We need the foot on which one end of a transformer core stands in its tank. When the core is lifted, the foot also hangs from the frame and holds up the stack.

Datum: the middle of its top face, y along it. M12 bolts join it to the frame at y = ±132.5 mm; their heads are underneath, 7.5 mm high, and must not touch the tank floor. The tank's locating pins need 28 mm holes at y = ±171. The tank allows 430 mm of length and 25 mm of height.

Hung, the stack puts 1.83 kN on the foot between the bolts, at a mean lever of 83 mm from the nearer bolt. Design for twice that. Friction in the frame above takes an unknown share. It stands in oil; 1,000 a year, without press tools.

Hanging is the hard case, because the foot then bends between its bolts. A flat strip would be limp and would leave no room for the bolt heads. A shallow channel with its legs down solves both: it is 20 mm high with a 4 mm wall, so the 7.5 mm heads clear the floor by 8.5 mm.

It is laser cut from mild steel and bent twice at an inner radius of one wall. The 48 mm width leaves 32 mm flat between the bends, only 2 mm more than the pin hole on each side, so the holes are drilled after bending. A length of 388 mm leaves 9 mm of steel beyond each pin hole.

The height comes from the bending stress at twice the load. A channel 16 mm high, with the same wall and width, has 471 mm³ and would reach 2 x 915 x 83 / 471 = 322 MPa. That is 37% above the 235 MPa yield, and friction can't be counted on, as its share is unknown. At 20 mm the channel has 740 mm³ and reaches 2 x 915 x 83 / 740 = 205 MPa, below yield and within the tank's 25 mm; the core stands 4 mm higher for it. A test lift still has to confirm it.

CAD program (build123d, mm):

```python
"""Foot."""

from build123d import *

PACKETS = [(115, 110), (105, 155), (95, 175), (85, 190), (75, 200), (60, 215)]  # sheet width, depth over the packets
CORE_D = PACKETS[-1][1]
STRIP_T = 1
PLATE_T = 4
M12_HOLE = 14
FOOT_L, FOOT_W, FOOT_H, FOOT_T = 388, 48, 20, 4
PIN_HOLE_D, PIN_HOLE_Y = 28, 171  # for the tank's locating pins
BOLT_GAUGE = 20
BOARD_T = STRIP_T + PLATE_T
WEB_Y = CORE_D / 2 + BOARD_T
BOLT_Y = WEB_Y + BOLT_GAUGE


def bent_u(width, leg, wall):
    """A U with its back on y = 0 and its legs toward -y, bent at an inner radius of one wall."""
    with BuildSketch() as section:
        for inset, mode in ((0, Mode.ADD), (wall, Mode.SUBTRACT)):
            with Locations((0, -inset)):
                Rectangle(width - 2 * inset, leg, align=(Align.CENTER, Align.MAX), mode=mode)
        fillet(section.vertices().group_by(Axis.Y)[-2], wall)
        fillet(section.vertices().group_by(Axis.Y)[-1], 2 * wall)
    return section.sketch


with BuildPart() as foot:
    with BuildSketch(Plane.XZ):
        add(bent_u(FOOT_W, FOOT_H, FOOT_T))
    extrude(amount=FOOT_L / 2, both=True)
    for y, d in ((BOLT_Y, M12_HOLE), (PIN_HOLE_Y, PIN_HOLE_D)):
        with GridLocations(0, 2 * y, 1, 2):
            Hole(d / 2)

result = foot.part
```
